This is the first gear on the shaft of a small brushed motor. Five drives in each robot use it, which makes 150,000 a year.

The shaft is 2.3 mm in diameter with two flats 2.0 mm apart. The flats run from 2.7 to 7 mm above the motor's face. The mating gear has 48 teeth of module 0.5, 20 degree pressure angle, profile shift -0.3. Its axis is 15 mm away and its teeth lie 3 to 6.5 mm above the motor's face. The stage must reduce 4:1.

Keep within 5.8 mm of the axis, since screw heads stand beside it, and between 2.2 and 8 mm above the face.

The hardest-worked drive peaks at 0.8 N m behind a total reduction of 40:1, so 0.02 N m here. It turns at up to 9,600 rpm, dry or lightly greased, in both directions.

A 4:1 stage against 48 teeth needs 12 teeth. With fewer than 17 teeth a 20 degree gear is undercut unless its profile is shifted by at least (17 - 12) / 17 = 0.29. I take +0.3, which also matches the mate's -0.3 and keeps the 15 mm centre distance.

The gear is then 7.3 mm over its tips and 5.05 mm at the root. About 1.4 mm of metal remains round the bore.

The load is 0.02 / 0.003 = 6.7 N on 3.5 mm of face, roughly 13 MPa in the tooth. Strength isn't the issue; wear at 9,600 rpm and a firm hold on a thin shaft are. Free-cutting brass gives both: the blank is turned from bar, the bore broached and the teeth hobbed.

The bore copies the shaft's two flats with 0.04 mm of play. The flats carry the torque, and retaining compound fills the gap. The length of 4.2 mm covers the mating teeth with some overlap at both ends.

CAD program (build123d, mm):

```python
"""Pinion. Slides onto the two flats of the motor's shaft, where retaining compound holds it.
z = 0 is its lower end, which sits where the flats begin, 2.7 above the motor's face."""

import math
from build123d import *

DRAFT = 0.6
FINE = 0.5
SHIFT = 0.3
PINION_TEETH = 12
SHAFT = 2.3
SHAFT_FLATS = 2
PINION_PLAY = 0.04
PINION_LENGTH = 4.2


def polar(r, angle, x=0, y=0):
    return x + r * math.cos(math.radians(angle)), y + r * math.sin(math.radians(angle))


def sketch(edges):
    face = Face(Wire(edges))
    return face if face.normal_at().Z > 0 else -face


def poly(*corners):
    """An outline through (u, v) or (u, v, corner radius); ("arc", u, v) is a point on an arc between its neighbours."""
    ends, edges, first = [], [], int(corners[0][0] == "arc")
    corners = corners[first:] + corners[:first]
    for before, here, after in zip(corners[-1:] + corners, corners, corners[1:] + corners[:1]):
        if here[0] == "arc":
            ends[-1] += [Vector(here[1:])]
            continue
        at = Vector(here[:2])
        ends.append([at, at])
        if len(here) > 2 and here[2]:
            a, b = (Vector(before[:2]) - at).normalized(), (Vector(after[:2]) - at).normalized()
            half = math.acos(a.dot(b)) / 2
            ends[-1] = [at + a * (here[2] / math.tan(half)), at + b * (here[2] / math.tan(half))]
            edges.append(Edge.make_three_point_arc(ends[-1][0], at + (a + b).normalized() * (here[2] / math.sin(half) - here[2]), ends[-1][1]))
    for here, after in zip(ends, ends[1:] + ends[:1]):
        edges.append(Edge.make_three_point_arc(*here[1:], after[0]) if len(here) > 2 else Edge.make_line(here[1], after[0]))
    return sketch(edges)


def flats(d, across):
    """A shaft end with two flats."""
    u, v = math.sqrt(d * d - across * across) / 2, across / 2
    return poly((u, -v), ("arc", d / 2, 0), (u, v), (-u, v), ("arc", -d / 2, 0), (-u, -v))


def teeth(module, count, shift):
    """Spur teeth of 20 degrees, thinned by a tenth of the module for backlash."""
    pitch, pressure = module * count / 2, math.radians(20)
    root, tip = pitch + module * (shift - 1.25), pitch + module * (shift + 1)

    def half(r):
        roll = math.acos(min(1, pitch * math.cos(pressure) / r))
        return math.degrees((math.pi / 2 - 0.1 + 2 * shift * math.tan(pressure)) / count + math.tan(pressure) - pressure - math.tan(roll) + roll)

    mid, corners = (root + tip) / 2, []
    for a in (360 * k / count for k in range(count)):
        corners += [polar(root, a - half(root)), ("arc", *polar(mid, a - half(mid))), polar(tip, a - half(tip)),
                    polar(tip, a + half(tip)), ("arc", *polar(mid, a + half(mid))), polar(root, a + half(root))]
    return poly(*corners)


def prism(face, start, end, draft=DRAFT, along="Z"):
    """A sketch extruded from one level to another, shrinking by the draft. Its u, v are x, y along Z; y, z along X; x, z along Y."""
    plane, way = {"Z": (Plane.XY, 1), "X": (Plane.YZ, 1), "Y": (Plane.XZ, -1)}[along]
    reach = (end - start) * way
    solid = Solid.extrude_taper(face, (0, 0, abs(reach)), draft) if draft else Solid.extrude(face, (0, 0, reach))
    if solid.center().Z * reach < 0:
        solid = solid.mirror(Plane.XY)
    return solid.moved(plane.offset(start * way).location)


def pad(faces, start, end, draft=DRAFT, along="Z", mode=Mode.ADD):
    add([prism(face, start, end, draft, along) for face in (faces if isinstance(faces, list) else [faces])], mode=mode)


def pocket(faces, start, end, draft=DRAFT, along="Z"):
    pad(faces, start, end, draft, along, Mode.SUBTRACT)


with BuildPart() as p:
    pad(teeth(FINE, PINION_TEETH, SHIFT), 0, PINION_LENGTH, 0)
    pocket(flats(SHAFT + PINION_PLAY, SHAFT_FLATS + PINION_PLAY), 0, PINION_LENGTH, 0)

result = p.part
```
